A roller conveyor stands on two pairs of legs. Within each pair something has to keep the legs parallel and square, and this is it.

- The legs are 50 mm square steel tubes with a 2 mm wall, 240 mm tall, standing on the floor. Their facing sides are 576 mm apart.
- It is joined to the legs for good, with its middle 140 mm above the floor.
- Cartons can push the conveyor sideways with 500 N, shared by both pairs.
- Dry indoor hall, painted with the legs.
- 400 a year; this is a place to save money.

The cheapest answer is the tube that the legs are already made of: 50 x 50 x 2 mm S235, sawn square to 576 mm. Nothing else is bought, and the ends need no preparation.

Equal widths also suit the joint. The tube is as wide as the leg, so its side walls stand over the leg's side walls instead of pressing on the thin middle of a 2 mm face. The leg's edges are rounded to 4 mm, which leaves a gap under those walls, from 0.5 mm at their inside to 4 mm at their outside; the weld has to fill it.

Strength is no question. Half of 500 N, split between two feet and taken over the legs' 240 mm, bends each corner with up to 30 N m; over the tube's 5,700 mm³ that is 5 MPa. A flat bar would carry the pull but let the legs fold sideways. The tube needs no holes, because the conveyor is screwed on at the tops of the legs.

CAD program (OpenSCAD, mm):

```openscad
// Cross tie.

$fn = 96;

CONVEYOR_HALF = 338;
LEG = 50;

LEG_Y = CONVEYOR_HALF - LEG / 2;
LEG_TUBE = [LEG, LEG, 2];  // wide, high, wall
CROSS_TIE_L = 2 * LEG_Y - LEG;
LIGHT_CORNER = 4;

eps = 0.01;

module rounded_rectangle(wide, high, corner) {
    offset(r = corner)
        square([wide - 2 * corner, high - 2 * corner], center = true);
}

// Rectangular hollow section along z, from 0.
module box_tube(size, length, corner) {
    wide = size[0];
    high = size[1];
    wall = size[2];
    difference() {
        linear_extrude(height = length)
            rounded_rectangle(wide, high, corner);
        translate([0, 0, -eps])
            linear_extrude(height = length + 2 * eps)
                rounded_rectangle(wide - 2 * wall, high - 2 * wall, corner - wall);
    }
}

box_tube(LEG_TUBE, CROSS_TIE_L, corner = LIGHT_CORNER);
```
